- End contact for one AA cell in a toy's battery well; a lead is soldered to it outside the well.
- Datum: the cell's axis and the well's end wall.
- Cells are 49.2 to 50.5 mm long. With a 50.3 mm cell, its end lies 5.95 mm from the wall.
- The contact's edges sit in a gap of about 1.2 mm between the wall and posts, which begin 5.3 mm from the axis toward the next cell and 5.5 mm from it on the other side. At a plus end, shoulders leave 6.6 mm of width for whatever touches the cell, and keep a reversed cell's flat end 7.15 mm from the wall. At a minus end, a stop hangs from the roof down to 3.2 mm above the axis; a hand can push a cell until its end lies 5.15 mm from the wall. The nub of a reversed cell, 1.2 mm high, passes below the stop and can be pushed to 3.95 mm from the wall.
- Roof: 7.6 mm above the axis, 1.6 mm thick, with a slot 1.1 × 3.3 mm against the wall. The battery door is 7.5 mm below the axis.
- Current: 0.2 A running, 0.9 A stalled. Aim for 1 to 3 N on the cell.
- Cells are changed by hand, often. 60,000 a year.

At 60,000 a year a stamped strip is the natural choice, and one piece can be spring, conductor and solder tag. It is 0.2 mm spring steel, nickel plated for contact and solder.

The back plate, 13 mm wide, slips behind the posts. A 6 mm leaf is folded up from its lower edge and, while it is free, leans 38° away from the wall. A 50.3 mm cell presses it back to about 28°, where its rounded crest touches the cell close to its axis. A leaf formed at 30° would have its crest 6.15 mm from the wall, only 0.2 mm into a 50.3 mm cell's place, and would not reach short cells: with a like leaf at its other end, a 49.2 mm cell ends 6.5 mm from the wall, and such a leaf would miss it by 0.35 mm. The further 8° put the free crest 6.9 mm from the wall. That is clear of a reversed cell only while the plate lies against the wall, and the slot would let a flat plate stand off by 1.1 - 0.2 = 0.9 mm, with the crest at 7.8 mm. So the plate's sides, from 3.5 mm off the axis outward, are bent 20° forward, which brings their edges 1 mm forward: with the strip's thickness they fill the gap behind the posts and keep the plate at the wall. Play of 0.2 mm there would still leave the crest, at 7.1 mm, just clear of a reversed cell. At about 2.7 N/mm the leaf then gives some 2.6 N on a 50.3 mm cell and 1.1 N on a 49.2 mm one; the force is to be tested. At 2.5 N the fold sees 2.5 × 7.1 / (6 × 0.2² / 6) = 444 MPa, which suits hardened strip. A cell pushed against the stop bends the leaf by 6.9 - 5.15 = 1.75 mm, at about 4.7 N and 840 MPa. The nub of a reversed cell can bend it by 6.9 - 3.95 = 2.95 mm, at about 8 N and 1420 MPa, so the strip should yield at no less than 1500 MPa. Whether strip so hard takes the bends, 1.2 mm in radius inside, without cracks is to be tested.

A 3 mm tab passes up through the roof's slot and is bent over, which locks the contact without a screw. Its 1.2 mm hole takes the lead.

The model, in CadQuery:

```python
"""Terminal contact."""

from math import cos, pi, radians, sin
import cadquery as cq

THIN = 1.6  # the well's roof
STRIP_T, STRIP_BEND_R, LEAF_W, LEAF_DROP, LEAF_LEAN, LEAF_TAIL = 0.2, 1.2, 6, 5.8, 30, 1.2
LEAF_FREE = 8  # degrees that the leaf is formed further open than LEAF_LEAN, to reach short cells
CONTACT_W, CONTACT_DROP, CONTACT_CORNER = 13, 4.5, 0.5
SIDE_AT, SIDE_LEAN = 3.5, 20  # from there outward the plate is bent forward by so many degrees, to fill the gap behind the posts
TAB_W, TAB_L, TAB_HOLE_D = 3, 3, 1.2
CELL_PITCH = 15.2
CELL_Z = 11.1
ROOF_Z = 18.7


def polar(centre, r, angle):
    return (centre[0] + r * cos(radians(angle)), centre[1] + r * sin(radians(angle)))


def strip_section(workplane, start, heading, moves):
    """The section of a bent strip. moves are lengths, or (angle,) for bends to the left; the path is the outer face."""
    outer = STRIP_BEND_R + STRIP_T
    at = start
    there, back = [], []
    for move in moves:
        inner_start = polar(at, STRIP_T, heading + 90)
        if isinstance(move, tuple):
            centre = polar(at, outer, heading + 90)
            middle, heading = heading + move[0] / 2, heading + move[0]
            at = polar(centre, outer, heading - 90)
            there.append([polar(centre, outer, middle - 90), at])
            back.append([polar(centre, STRIP_BEND_R, middle - 90), inner_start])
        else:
            at = polar(at, move, heading)
            there.append([at])
            back.append([inner_start])
    section = workplane.moveTo(*start)
    for points in there + [[polar(at, STRIP_T, heading + 90)]] + back[::-1]:
        section = section.threePointArc(*points) if len(points) == 2 else section.lineTo(*points[0])
    return section.close()


cells = 1
tab_set = True

top = ROOF_Z - CELL_Z
tab_bend = pi / 2 * (STRIP_BEND_R + STRIP_T / 2)

# The back plate, from edge to edge, with its sides bent forward
outer, lean, flat = STRIP_BEND_R + STRIP_T, radians(SIDE_LEAN), 2 * SIDE_AT + (cells - 1) * CELL_PITCH
side = (CONTACT_W / 2 - SIDE_AT - outer * sin(lean)) / cos(lean)
edge = (outer * (1 - cos(lean)) + side * sin(lean), flat / 2 + CONTACT_W / 2 - SIDE_AT)
strip = (
    strip_section(
        cq.Workplane("XY").workplane(offset=-CONTACT_DROP),
        edge,
        -90 - SIDE_LEAN,
        [side, (SIDE_LEAN,), flat, (SIDE_LEAN,), side],
    )
    .extrude(top + CONTACT_DROP)
    .edges()
    .filter(lambda e: e.Length() < 1.5 * STRIP_T)
    .fillet(CONTACT_CORNER)
)

# The leaf in its free shape
moves = [LEAF_DROP - CONTACT_DROP, (180 - LEAF_LEAN - LEAF_FREE,), LEAF_DROP / cos(radians(LEAF_LEAN)), (2 * LEAF_LEAN,), LEAF_TAIL]
for k in range(cells):
    leaf_plane = cq.Workplane("XZ").workplane(offset=(k - (cells - 1) / 2) * CELL_PITCH)
    leaf = strip_section(leaf_plane, (0, -CONTACT_DROP), -90, moves).extrude(LEAF_W / 2, both=True)
    strip = strip.union(leaf)

tab = strip_section(
    cq.Workplane("XZ"),
    (STRIP_T, top),
    90,
    [THIN, (90,), TAB_L] if tab_set else [THIN + tab_bend + TAB_L],
).extrude(TAB_W / 2, both=True)
if tab_set:
    eye = cq.Workplane("XY", origin=(-STRIP_BEND_R - TAB_L / 2, 0, top + THIN + STRIP_BEND_R))
else:
    eye = cq.Workplane("YZ", origin=(0, 0, top + THIN + tab_bend + TAB_L / 2))
strip = strip.union(tab).cut(eye.circle(TAB_HOLE_D / 2).extrude(0.5, both=True))

result = strip
```
